- Back half of a robot's left palm, including half of its fixed finger.
- Datum: centre of the wrist's output face; x toward the body, y rearward, depths downward.
- Hand frame: metal plate, rear face at y = 17, x ±12.5, 0 to 36 down, with M2.5 threads on its centre line 10 and 32 down. Its top plate, 0 to 3 down, lies in the hand's top: a 25 mm round about the datum, carried back at full width to the upright plate. Two M2 screw heads, 3.8 mm across, stand 2 mm out of the rear face, at x 7, 12 down, and at x −7, 24 down.
- Claw servo: in front of that plate, x −22 to 18. Its plug goes in from behind at x 13 to 18, 13 to 23 down.
- Front half: meets at y = 0 and must be joined to this one.
- Jaw: turns about an axis at x −12, 18 down, and opens 40° outward. Its rubber tip meets the finger's at x = 0, 79.5 down; each pad is 16 × 7 × 1.5.
- The hand is 66 wide, 60 deep and 86 long, and closes round small objects.
- Load: 0.3 kg carried; 39 N at the tip if the servo stalls.
- 100 a year.

At stall, the tip's 39 N tries to turn the palm on its frame. The two frame screws are 22 mm apart, so the lower one takes 39 × 69.5 / 22 = 123 N. On 3.5 mm of nylon under an M2.5 screw that is 14 MPa, which PA12 stands.

A rib 9 mm wide joins both screws to the finger, so the force does not pass through the 2 mm skin. Below 39 mm the hand is solid. Half of an 18 × 30 mm oval hole between finger and jaw gives small objects a place to sit.

The finger's pad lies in a recess that leaves it 0.5 mm proud, so rubber touches first.

Two holes take screws through to the front half, with their heads sunk to 3 mm from the seam. A 7 × 12 mm window lets the servo be plugged from behind. The jaw's side is cut away at a slant for its 40° of travel.

Sintering makes rib, solid finger and skin in one piece.

The model, in CadQuery:

```python
"""Left palm rear. It is drawn as the right hand's, with x toward the body, and mirrored at the end: in the result x points away from the body. z points up, so depths are negative."""

import math
import cadquery as cq


def across(half):
    return -half, half


SMALL_PLATE = 3                           # thickness of the brackets that the small joint module takes
SMALL_HUB = 17 / 2 + 1.5 + 2.5
CLEAR = {2: 2.4, 2.5: 2.9, 3: 3.4, 4: 4.5}
WALL = 2
JAW_AT = (-12, -18)
JAW_OPEN = 40
SERVO_Y = (-12, 14)
SERVO_Z = (-28, -8)
SERVO_SOCKET = ((13, 18), (14, 20), (-23, -13))
PALM_SCREWS = [(0, -32), (0, -10)]
FINGER_SCREWS = [(24, -18), (22, -46)]
PALM_FLOOR = SERVO_Z[0] - 11
GRIP_Z, GRIP = -60, (9, 15)                                        # the opening between the fingers
PAD, PAD_Z = (16, 7, 1.5), -79.5                                   # rubber finger tips
HAND_ROWS = ((-86, 10, 7, 2), (-82, 19, 12, 2.4), (-73, 27, 18, 2.6), (-60, 31.5, 24, 2.8), (-44, 33, 29, 3), (-28, 33, 30, 3.2),
             (-12, 31.5, 28, 3.2), (-4, 28, 25, 3.2), (0, 23, 21, 3.2))
ALL = (-300, 300)


def at_y(y):
    """Sketch axes x, z; it extrudes forward, toward -y."""
    return cq.Workplane("XZ", origin=(0, y, 0))


def block(x=ALL, y=ALL, z=ALL):
    """A box between two values on each axis."""
    return (
        cq.Workplane("XY")
        .box(*(abs(b - a) for a, b in (x, y, z)))
        .translate(tuple(sum(span) / 2 for span in (x, y, z)))
    )


def rounds(d, y, points):
    """Bosses or holes along y; points are (x, z)."""
    return at_y(max(y)).pushPoints(points).circle(d / 2).extrude(max(y) - min(y))


def oval(a, b, n, z):
    """A section between ellipse and rectangle."""
    ways = [(math.cos(t), math.sin(t)) for t in (math.radians(50 + 10 * k) for k in range(36))]
    reach = [(abs(c) ** n + abs(s) ** n) ** (-1 / n) for c, s in ways]
    points = [cq.Vector(a * r * c, b * r * s, z) for r, (c, s) in zip(reach, ways)]
    return cq.Wire.assembleEdges([cq.Edge.makeSpline(points, periodic=True, parameters=list(range(37)))])


def even(rows, count=22):
    """Rows at even steps, on curves through the given ones that never overshoot them."""
    steps = [math.hypot(b[0] - a[0], max(abs(b[1] - a[1]), abs(b[2] - a[2]))) for a, b in zip(rows, rows[1:])]
    rates = [[(v - u) / h for u, v in zip(a, b)] for a, b, h in zip(rows, rows[1:], steps)]
    slopes = [rates[0], *([2 * p * q / (p + q) if p * q > 0 else 0 for p, q in zip(a, b)] for a, b in zip(rates, rates[1:])), rates[-1]]
    out = []
    for i in range(count):
        s, k = i * sum(steps) / (count - 1), 0
        while k < len(steps) - 1 and s > steps[k]:
            s, k = s - steps[k], k + 1
        t, h = s / steps[k], steps[k]
        out.append([(1 + 2 * t) * (1 - t) ** 2 * a + t * (1 - t) ** 2 * h * p + t * t * (3 - 2 * t) * b + t * t * (t - 1) * h * q
                    for a, b, p, q in zip(rows[k], rows[k + 1], slopes[k], slopes[k + 1])])
    return out


def skin(rows, wall=0):
    """A smooth body through the rows; with a wall, the room inside it, which runs out past both ends."""
    rows, sections = even(rows), []
    for k, (h, a, b, n) in enumerate(rows):
        before, after = rows[max(k - 1, 0)], rows[min(k + 1, len(rows) - 1)]
        a, b = (half - min(wall * math.hypot(1, (after[i] - before[i]) / (after[0] - before[0])), 0.7 * half) for i, half in ((1, a), (2, b)))
        h += 0.02 * wall * ((k == len(rows) - 1) - (k == 0))
        sections.append(oval(a, b, n, h))
    return cq.Workplane(obj=cq.Solid.makeLoft(sections))


def hand_shell():
    room = skin(HAND_ROWS, WALL).intersect(block(z=(PALM_FLOOR, -WALL)))
    grip = at_y(50).center(0, GRIP_Z).ellipse(*GRIP).extrude(100)
    pads = block(across(PAD[2]), across(PAD[0] / 2 + 0.2), [PAD_Z + z for z in across(PAD[1] / 2 + 0.2)])
    return skin(HAND_ROWS).cut(room).cut(grip).cut(pads)


def palm():
    x, z = JAW_AT
    jaw = (
        at_y(50)
        .polyline([(x + 0.4, z + 0.8), (x - 40, z + 0.8 + 40 * math.tan(math.radians(JAW_OPEN))), (x - 40, -100),
                   (0.5, -100), (0.5, GRIP_Z), (-5, GRIP_Z)])
        .close()
        .extrude(100)
    )
    bracket = block(across(SMALL_HUB + 0.3), (-1, SERVO_Y[1] + SMALL_PLATE + 0.3), (-SMALL_PLATE, 5 - SMALL_PLATE))
    return hand_shell().cut(jaw).cut(bracket)


def make_palm_rear():
    seat = SERVO_Y[1] + SMALL_PLATE

    # a rib takes the grip from the fixed finger to both screws
    z0, z1 = PALM_FLOOR - 5, PALM_SCREWS[1][1] + 4.5
    rib = at_y(40).center(0, (z0 + z1) / 2).rect(9, z1 - z0).extrude(40 - seat).edges("|Y").fillet(4)
    bosses = rounds(9.6, (0, 40), FINGER_SCREWS[:1]).union(rib)

    # bosses and ribs reach as far as the middle of the shell's wall
    half = palm().intersect(block(y=(0, 100))).union(bosses.intersect(skin(HAND_ROWS, WALL / 2)))

    half = half.cut(rounds(CLEAR[3], (0, 40), FINGER_SCREWS))
    half = half.cut(rounds(6.6, (3, 40), FINGER_SCREWS))
    (x0, x1), (y, _), (z0, z1) = SERVO_SOCKET
    half = half.cut(block((x0 - 1, x1 + 1), (y, 40), (z0 - 1, z1 + 1)))      # the servo's plug goes in here
    half = half.cut(rounds(CLEAR[2.5], (seat, 40), PALM_SCREWS))
    return half.cut(rounds(5.4, (seat + 3.5, 40), PALM_SCREWS))


result = make_palm_rear().mirror("YZ")
```
